A 3 mm lid closes the sheet guard round each travel motor of a tracked carrier and comes off for service, so the guard needs a firm point behind each of the lid's five holes. Each hole's axis lies 8 mm in from the guard's inner face, and an M6 x 12 screw comes through it. Tracks shake the joint constantly, outdoors in mud; two guards a machine and 100 machines a year make 1000 pieces.

The screw has 9 mm left after the lid, and the guard's thin sheet can't hold a thread. A small tab of 8 mm S355 plate gives the M6 thread 8 mm of length, 1.3 times its diameter, and the screw's tip comes just through.

Laser cutting gives the whole outline, and the hole is then tapped. The root is straight and 18 mm wide, for a weld along the guard's inner face. From there the tab runs to a round tip of 9 mm radius about the hole, 17 mm from the root. That leaves 6 mm of metal round the thread at the tip and 5 mm between thread and weld.

The tab is symmetrical, so it can't be welded on the wrong way round.

CAD program (CadQuery, mm):

```python
"""Lid tab."""

import cadquery as cq

LID_TAB_T, LID_TAB_HOLE = 8, 8


def make_lid_tab():
    return (
        cq.Workplane("XY")
        .moveTo(0, -9)
        .lineTo(LID_TAB_HOLE, -9)
        .threePointArc((LID_TAB_HOLE + 9, 0), (LID_TAB_HOLE, 9))
        .lineTo(0, 9)
        .close()
        .moveTo(LID_TAB_HOLE, 0)
        .circle(6 / 2)
        .extrude(LID_TAB_T / 2, both=True)
    )


result = make_lid_tab()
```
